A hand lever closes each of two over-centre latches on an outdoor box, 100,000 levers a year; positions are for the shut lever, measured behind the joint plane and out from the rim's face. It is fixed to a 3 mm pin at (11, 3.8), which turns in an anchor 15 mm wide, and it carries a free-turning 2.5 mm pin at (22, 2.3), on which a hook pulls forward, toward a ridge on the cover at (-9.8, 3), with up to 150 N from legs 30.9 mm apart. Two spring beads, 3.4 mm across and 0.85 mm high on faces 24.1 mm apart, must click into it at (31.5, -2.4); the box wall, 4.6 mm below the rim's face and falling away at 1.25 degrees, is there to stop it, and a bare or gloved finger must lift it with at most 40 N.

The lever has to fit between the hook's legs, straddle the anchor and give a finger some leverage. At 30.5 mm wide it clears the legs by 0.2 mm a side. PC-ABS, injection moulded, takes the knocks and the pressed-in pin.

A 15.4 mm fork leaves solid arms 7.5 mm wide to grip the lever pin. Behind them the body is hollow with 3 mm side walls, which carry the hook pin and the two 3 mm click holes and leave room for the spring beads.

The lip rises at 22 degrees so a finger gets under it, and has three grip ribs. Its tip is about 32 mm from the pivot and the hook pin 11.1 mm, a ratio of 2.9 in travel. In force the finger gains far more: on the shut lever the hook's pull passes only 1.26 mm from the pivot, so 150 N takes 150 x 1.26 / 32 = 6 N at the tip. That leaves 34 N of the 40 N for the click of the beads and for friction. The heel follows the slope of the wall and rests on it, which sets how far the latch passes centre.

The part in build123d (millimetres):

```python
"""Latch lever."""

from math import radians, tan
from build123d import *

EDGE = 0.6
DRAFT = 0.6
BASE_DRAFT = 1.25
BAND_INSET = 3.8
BAND_STEP = 0.8
PANEL_INSET = BAND_INSET + BAND_STEP
WALL = 3
PLAY = 0.2
HOOK_PIN = 2.5
LEVER_PIN = 3
BORE_LEAD = 0.4
PIN_GRIP = 0.03  # on the plain shank; the knurl that holds a pin stands 0.3 over its diameter, and isn't drawn


def base_wall(x):
    return -PANEL_INSET - x * tan(radians(BASE_DRAFT))


def eye(pivot):
    """The centre of a running hole: set back by its play, so that the pin bears as drawn and the gasket loses no squeeze."""
    return pivot[0] + PLAY / 2, pivot[1]


LEVER_PIVOT, HOOK_PIVOT, LATCH_KNUCKLE = (11, 3.8), (22, 2.3), 3.8
LEVER_WIDTH, ANCHOR_WIDTH, FORK_END, LEVER_TOP = 30.5, 15, 15.2, LEVER_PIVOT[1] + LATCH_KNUCKLE
LIP_ROOT, LIP_ANGLE, LIP_LENGTH = Vector(32, 4.5), 22, 11
LIP_WAY = Vector(1, 0).rotate(Axis.Z, LIP_ANGLE)
LIP_TIP = LIP_ROOT + LIP_WAY * LIP_LENGTH
GRIP_RIBS, GRIP_PITCH, GRIP_MIDDLE, GRIP_LENGTH, GRIP_WIDTH, GRIP_HEIGHT = 3, 2.2, 4.8, 21, 1.8, 0.7
HEEL = [(x, base_wall(x), 1) for x in (30, 33)]  # stops the shut lever on the wall
LEVER_SECTION = [(LEVER_PIVOT[0], 0, 0), (24, 0, 3), *HEEL, (36.5, 0.5, 3), (44, 3, 2.4),
                 (LIP_TIP.X, LIP_TIP.Y, 2.4), (LIP_ROOT.X, LIP_ROOT.Y, 4), (18, LEVER_TOP, 40), (LEVER_PIVOT[0], LEVER_TOP, 0)]
LEVER_HOLLOW = [(FORK_END - 0.2, -7, 0), (40.2, -7, 0), (40, 4.6, 1), (32, 1.5, 6), (18, 4.6, 10), (FORK_END, 4.6, 0)]
FORK_SECTION = [(3, -7, 0), (FORK_END + 0.5, -7, 0), (FORK_END, 9, 0), (4, 9, 0)]
DETENT = (31.5, -2.4)
DETENT_HOLE = 3


def bar(section, width, knuckle=None, pull=None, edge=0):
    """A section and its knuckle (centre, radius) drawn out along z; its ends are drafted from the plane pull, or rounded by edge."""
    with BuildPart() as block:
        with BuildSketch():
            with BuildLine():
                FilletPolyline([c[:2] for c in section], radius=[c[2] for c in section], close=True)
            make_face()
            if knuckle:
                with Locations(knuckle[0]):
                    Circle(knuckle[1])
        extrude(amount=width / 2, both=True)
        ends = faces().filter_by(Plane.XY)
        if pull:
            draft(ends, pull, DRAFT)
        if edge:
            fillet(ends.edges(), edge)
    return block.part


def pin_bore(at, pin, width):
    """The tight bore for a pin, with a lead-in at each mouth."""
    r, end = (pin - PIN_GRIP) / 2, width / 2
    half = [(0, end), (r + BORE_LEAD, end), (r, end - BORE_LEAD)]
    with BuildPart() as bore:
        with BuildSketch(Plane.XZ):
            Polygon(*[(x, -z) for x, z in half], *half[::-1], align=None)
        revolve(axis=Axis.Z)
    return Pos(at) * bore.part


def lever_fork():
    return bar(FORK_SECTION, ANCHOR_WIDTH + 2 * PLAY, pull=Plane.XZ.offset(-LEVER_TOP).reverse())


lip = Plane(LIP_ROOT + LIP_WAY * GRIP_MIDDLE, x_dir=LIP_WAY, z_dir=LIP_WAY.rotate(Axis.Z, 90))
with BuildPart() as lever:
    add(bar(LEVER_SECTION, LEVER_WIDTH, (LEVER_PIVOT, LATCH_KNUCKLE), edge=EDGE))
    # Grip ribs on the lip
    with BuildSketch(lip), GridLocations(GRIP_PITCH, 0, GRIP_RIBS, 1):
        SlotOverall(GRIP_LENGTH, GRIP_WIDTH, rotation=90)
    extrude(amount=GRIP_HEIGHT, taper=LIP_ANGLE + 3)
    fillet(faces(Select.LAST).filter_by(lip).sort_by(Axis(lip.origin, lip.z_dir))[-GRIP_RIBS:].edges(), GRIP_WIDTH / 4)
    add(bar(LEVER_HOLLOW, LEVER_WIDTH - 2 * WALL, pull=Plane.XZ.reverse()), mode=Mode.SUBTRACT)
    add(lever_fork(), mode=Mode.SUBTRACT)
    add(pin_bore(LEVER_PIVOT, LEVER_PIN, LEVER_WIDTH), mode=Mode.SUBTRACT)
    with Locations(eye(HOOK_PIVOT)):
        Hole((HOOK_PIN + PLAY) / 2)
    with Locations(DETENT):
        Hole(DETENT_HOLE / 2)

result = lever.part
```
